Eighty of these joining pieces are needed a year, four to each small indoor rover. Each runs along an inside corner of the body and ties a 3 mm side wall to the floor or deck sheet at right angles to it. Take the corner of the two inner faces as datum, with x = 0 at mid-length. The sheet has 3.4 mm holes at x = ±48 and ±75, 11 mm from the wall; it must come off from outside, where no hand reaches a nut. The wall has 3.1 mm holes at x = ±68 and ±80, 11 mm from the sheet, and this joint stays closed. Bearing housings stand against the wall beyond x = ±96, and a belt runs 27 mm from it. On the floor, the foot of a belt guard begins 20.5 mm from the wall. Under the deck, toward the rear, the nearest screw head is 7.6 mm across and centred 92 mm from mid-length, 15 mm from the wall. A hand on the rover brings about 100 N from deck to wall, mostly near one end.

A stock 20 × 20 × 3 mm angle in 6063-T6 already has the right shape, so it is only sawn and drilled in a jig. At 174 mm long it ends 9 mm short of each bearing housing, and its 20 mm leg stays 7 mm clear of the belt. The tightest gaps are 1.2 mm from its end to the screw head under the deck, and 0.5 mm from the leg's edge to the guard's foot, so a longer piece or a wider leg has no room.

The sheet must come off from outside, so that leg gets four 4.2 mm holes for M3 self-clinching nuts. The other leg has four 3.1 mm holes for rivets. If two rivets took the whole 100 N, each would carry 50 N in shear. The load comes in at the screws, 11 mm off the wall, and so also pries the leg about its edge, 9 mm from the rivets: 100 × 11 / 9 = 122 N, or 61 N of tension in each. A solid 3 mm rivet, even of soft aluminium, bears some hundreds of newtons either way.

The hole pattern is symmetrical about the middle, and the same piece fits all four corners.

The part in CadQuery (millimetres):

```python
"""Corner angle. The leg along Y takes the clinch nuts, the leg along Z the rivets."""

import cadquery as cq

PLATE = 3
CLINCH = {2.5: (4.2, 6.3, 1.5), 3: (4.2, 6.3, 1.5), 4: (5.4, 7.9, 2)}  # hole, body, height of self-clinching nuts
ANGLE_LEG, ANGLE_L, ANGLE_GAUGE = 20, 174, 11
ANGLE_NUT_X = (-75, -48, 48, 75)
RIVET_X = (-80, -68, 68, 80)
RIVET_HOLE = 3.1

angle = (
    cq.Workplane("YZ")
    .polyline([
        (0, 0),
        (ANGLE_LEG, 0),
        (ANGLE_LEG, PLATE),
        (PLATE, PLATE),
        (PLATE, ANGLE_LEG),
        (0, ANGLE_LEG),
    ])
    .close()
    .extrude(ANGLE_L / 2, both=True)
)
nut_holes = (
    cq.Workplane("XY")
    .pushPoints([(x, ANGLE_GAUGE) for x in ANGLE_NUT_X])
    .circle(CLINCH[3][0] / 2)
    .extrude(PLATE)
)
rivet_holes = (
    cq.Workplane("XZ")
    .pushPoints([(x, ANGLE_GAUGE) for x in RIVET_X])
    .circle(RIVET_HOLE / 2)
    .extrude(-PLATE)
)

result = angle.cut(nut_holes).cut(rivet_holes)
```
